- Lower electrode of a finger-bend sensor. It lies on a humped saddle, under an insulating film, and leads the charge to a terminal.
- Datum: the hinge line of the sensor's upper jaw, in the middle of the width.
- The hump is 14.5 mm wide with a 25 mm radius. It starts 0.5 mm in front of the hinge and 0.5 mm below it, level with the strip's underside, sloping up at 29 degrees, and is about 32 mm long round its curve.
- The film is 13 mm wide and covers the hump from 3.5 to 28 mm along the curve. It must overlap the electrode's working face on all sides.
- The way out is a 4 mm window in the 1 mm strip above, centred 3.5 mm to one side.
- On the strip's top, 4 mm behind the hinge and 3.5 mm to that side, an M1.6 screw clamps a ring 4.6 mm across on to a brass insert. The insert is 2.6 mm across and stands up through the strip, level with its top.
- Damp surroundings; light rolling pressure.
- 300 needed each year.

The film decides the outline. The working face runs from 4.5 to 27 mm along the hump and is 10.6 mm wide, so the film overlaps it by 1 mm at each end and 1.2 mm at each side. Within that border it is as large as possible, since charge grows with area.

Nickel-plated cloth tape, 0.1 mm thick, follows the 25 mm curve without forming. A laser cuts it flat, and its adhesive holds it on the saddle.

A 3.6 mm tab leads back to the hinge and up through the window with 0.2 mm a side. It bends on a 1 mm radius and ends on top of the strip in a 4.8 mm eye with a 1.7 mm hole. The screw therefore clamps cloth and ring together, and no solder or separate wire is needed in the fork. The eye is 0.8 mm wider than the window, so it is curled lengthwise to go through.

CAD program (CadQuery, mm):

```python
"""Long saddle electrode. x runs forward from the jaw's hinge line, y across from the middle of the width,
and z up from the saddle's underside, 5.5 mm below the hinge line."""

import math
import cadquery as cq

STRIP_T = 1
SEAT_H = 5
RAMP_Y = 0.5
CLOTH_T = 0.1
CLOTH_W, CLOTH_TAB_W, CLOTH_TAB_END, CLOTH_EYE_D, CLOTH_BEND_R = 10.6, 3.6, 1.4, 4.8, 1
FILM_START = 3.5
FILM_OVER = 1
LINING_END = 0.6
TERMINAL_X, TERMINAL_Y, TERMINAL_HOLE = 3.5, -4, 1.7
RAMP, HUMP, FILM = 29, 25, 28


def polar(radius, angle):
    return cq.Vector(radius * math.cos(math.radians(angle)), radius * math.sin(math.radians(angle)))


def belt(start, rounds, end):
    """The ends of the straights from start, anticlockwise round each (centre, radius), to end; clockwise where the radius is negative."""
    stops, points = [(start, 0), *rounds, (end, 0)], []
    for (a, radius_a), (b, radius_b) in zip(stops, stops[1:]):
        run = b - a
        out = polar(1, math.degrees(math.atan2(run.y, run.x) - math.acos((radius_a - radius_b) / run.Length)))
        points += [a + out * radius_a, b + out * radius_b]
    return points


def strap(points, width, thickness, y=0):
    """A flat strap laid along a line in x and z, by turns straight and arc."""
    start, then = points[:2]
    path = cq.Workplane("XZ", origin=(0, y, 0)).moveTo(start.x, start.y).lineTo(then.x, then.y)
    for i, point in enumerate(points[2:]):
        if i % 2 == 0:
            path = path.tangentArcPoint((point.x, point.y), relative=False)
        else:
            path = path.lineTo(point.x, point.y)
    along = then - start
    plane = cq.Plane(origin=(start.x, y, start.y), xDir=(0, 1, 0), normal=(along.x, 0, along.y))
    return cq.Workplane(plane).rect(width, thickness).sweep(path.wire())


# In x and z.
hump_centre = cq.Vector(RAMP_Y, SEAT_H) + polar(HUMP, RAMP - 90)


def on_hump(along, lift, straight=0):
    """A point so far along the hump from its start, lifted off it, and then straight on."""
    angle = 90 + RAMP - math.degrees(along / HUMP)
    return hump_centre + polar(HUMP + lift, angle) + polar(straight, angle - 90)


TAB_Z = SEAT_H + STRIP_T + CLOTH_T / 2
TAB_END = cq.Vector(TERMINAL_Y - CLOTH_TAB_END, TAB_Z)

radius, lift = HUMP + CLOTH_T / 2, CLOTH_T / 2
high = TAB_Z + CLOTH_BEND_R - hump_centre.y
turn = hump_centre + cq.Vector(-math.sqrt((radius + CLOTH_BEND_R) ** 2 + LINING_END ** 2 - high ** 2), high)
line = belt(on_hump(FILM - FILM_OVER - LINING_END, lift, LINING_END), [(hump_centre, radius), (turn, -CLOTH_BEND_R)], TAB_END)
face = [*line[:2], on_hump(FILM_START + FILM_OVER, lift)]
lane = -TERMINAL_X

terminal = cq.Workplane("XY", origin=(TERMINAL_Y, lane, TAB_Z))
cloth = (
    strap(face, CLOTH_W, CLOTH_T)
    .union(strap(line, CLOTH_TAB_W, CLOTH_T, lane))
    .union(terminal.circle(CLOTH_EYE_D / 2).extrude(CLOTH_T / 2, both=True))
    .cut(terminal.circle(TERMINAL_HOLE / 2).extrude(STRIP_T / 2, both=True))
)

result = cloth
```
